Users clamp their vacuum hose to a fitting on top of a dry scroll pump. The fitting screws into the pump's housing; its flat seat there is the datum.

- Above: an ISO 2861 KF25 flange facing up, 40 mm across, with its face 29 mm above the datum. The hose clamp closes round its rim.
- Below: an M24 × 1.5 thread, 13 mm deep, in a port 16 mm deep.
- An O-ring lies in the seat, in a groove from 26.8 to 31.6 mm in diameter. The fitting must cover it and press it flat.
- A loose inlet screen takes up the lowest 4.7 mm of the port. It is lifted out by a 3 mm stem on the centre line.
- Flow at least 14.4 m³/h, the pump's swept volume, of air, water vapour or mild solvent vapour.
- Tightened with an ordinary spanner.
- Production: 3,000 a year.

Solvent and water vapour pass through, and the clamp bears on the rim, so the fitting is stainless 304. It is round apart from the spanner flats and is turned from bar.

The top has the KF25 sizes: a 3 mm rim with a 15° back, and a recess of 26.2 × 2.5 mm for the centring ring. The hexagon is 32 mm across flats, just wider than the 31.6 mm groove, so its flat underside covers the whole O-ring. It stops 18 mm below the flange face, which leaves a bare neck for the clamp.

The shank is 11 mm long. In a 16 mm port that leaves 5 mm for the 4.7 mm screen, which is held in but not squeezed. A relief 3 mm long under the hexagon lets the thread run out, so the faces meet.

The bore is 19 mm and leaves 1.5 mm of wall at the relief. At 14.4 m³/h the gas moves at 0.00400 / 0.000284 = 14.1 m/s.

The part in build123d (millimetres):

```python
"""Inlet flange."""

from math import radians, tan
from build123d import *

KF_D, KF_RIM, KF_TAPER, KF_RECESS_D, KF_RECESS, KF_NECK_D = 40, 3, 15, 26.2, 2.5, 27
PORT_M = 24
PORT_L = 11
PORT_BORE = 19
PORT_AF = 32
NECK_L = 18
RELIEF_D = 22
RELIEF_L = 3
INLET_L = 29


def spin(outline, mode=Mode.ADD, plane=Plane.XZ, axis=Axis.Z, arc=360):
    """Revolves (r, z) about z."""
    with BuildSketch(plane) as section:
        Polygon(*outline, align=None)
    revolve(section.sketch, axis, arc, mode=mode)


def posts(plane, places, d, height, taper=0, mode=Mode.ADD):
    """Round bosses that rise from the plane."""
    with Locations(*[plane * Pos(*at) for at in places]):
        low = (Align.CENTER, Align.CENTER, Align.MIN)
        if taper:
            Cone(d / 2, d / 2 - height * tan(radians(taper)), height, align=low, mode=mode)
        else:
            Cylinder(d / 2, height, align=low, mode=mode)


def holes(plane, places, d, depth):
    """Holes sunk into the face that the plane lies on."""
    posts(plane.offset(-depth), places, d, depth, mode=Mode.SUBTRACT)


def top(z):
    return Plane.XY.offset(z)


PORT_SHANK = [(PORT_M / 2 - 1, -PORT_L), (PORT_M / 2, 1 - PORT_L), (PORT_M / 2, -RELIEF_L), (RELIEF_D / 2, -RELIEF_L), (RELIEF_D / 2, 0)]


def hexagon(af, height):
    """A hexagon that bears on its whole underside, with its upper corners chamfered."""
    with BuildPart() as part:
        with BuildSketch():
            RegularPolygon(af / 2, 6, major_radius=False)
        extrude(amount=height)
        spin([(0, 0), (0.6 * af, 0), (0.6 * af, height - 0.06 * af), (0.48 * af, height), (0, height)], Mode.INTERSECT)
    return part.part


length = INLET_L

back = length - KF_RIM - (KF_D - KF_NECK_D) / 2 * tan(radians(KF_TAPER))
with BuildPart() as part:
    spin([(0, -PORT_L), *PORT_SHANK, (KF_NECK_D / 2, 0), (KF_NECK_D / 2, back), (KF_D / 2, length - KF_RIM), (KF_D / 2, length), (0, length)])
    add(hexagon(PORT_AF, length - NECK_L))
    holes(top(length), [(0, 0)], KF_RECESS_D, KF_RECESS)
    holes(top(length), [(0, 0)], PORT_BORE, length + PORT_L)

result = part.part
```
